A holding brake clamps a thin steel disc between two flat steel plates, and the disc needs a friction face on each side. You design that face. One motor takes two, so 60,000 a year.

The disc is 41 mm across and has a toothed hole about 24 mm across. The face is bonded to it. The plates press with 96 N, and each face must hold at least 0.33 N m, standing still, even when its friction has dropped well below the usual 0.3. Guide sleeves stand round the disc from 20.9 mm radius outward. Along the axis, each face may take up to 1.2 mm.

Both faces together may wear by 0.1 mm before the brake's magnet can no longer release it, so thickness has to be true. The brake is dry, inside a closed housing, and gets hot from its own coil.

Torque comes from force times radius, so the material belongs as far out as the disc allows. The ring runs from 32 to 41 mm across, a mean radius of 18.25 mm. At a friction of 0.3 it holds 0.3 x 96 x 18.25 = 526 N mm, and 0.33 N m still holds at 0.19. Filling the ring in to 26 mm would add area but pull the mean radius in to 16.75 mm, and the torque would drop by 8 per cent.

The area is 516 mm², so the pressure is only 0.19 MPa, light for a phenolic friction compound, which also stands the coil's heat. It is pressed and cured in a shut mould. That does not hold thickness closely enough when 0.1 mm is the whole wear allowance, so each ring is then faced flat to 1 mm. The outside matches the disc and clears the sleeves by 0.4 mm.

The part in build123d (millimetres):

```python
"""Lining."""

from math import hypot
from build123d import *

DISC_D = 41
LINING_ID = 32
LINING_THICK = 1


def outline(points, z=0):
    """A polygon through (x, y) or (x, y, corner radius), anticlockwise, at height z."""
    with BuildSketch(Plane.XY.offset(z)) as sketch:
        Polygon(*[p[:2] for p in points], align=None)
        for radius in sorted({p[2] for p in points if len(p) > 2 and p[2]}):
            spots = [p[:2] for p in points if len(p) > 2 and p[2] == radius]
            fillet([v for v in sketch.vertices() if any(hypot(v.X - x, v.Y - y) < 1e-4 for x, y in spots)], radius)
    return sketch.sketch


def section(points):
    """The half section of a round piece, through (radius, z) or (radius, z, corner radius)."""
    return Plane.XZ * outline(points)


def ring(inside, outside, start, long, edge=0):
    """The half section of a ring, with chamfered edges if asked."""
    a, b, end = inside / 2, outside / 2, start + long
    if not edge:
        return section([(a, start), (b, start), (b, end), (a, end)])
    return section([(a + edge, start), (b - edge, start), (b, start + edge), (b, end - edge),
                    (b - edge, end), (a + edge, end), (a, end - edge), (a, start + edge)])


with BuildPart() as lining:
    revolve(ring(LINING_ID, DISC_D, 0, LINING_THICK), Axis.Z)

result = lining.part
```
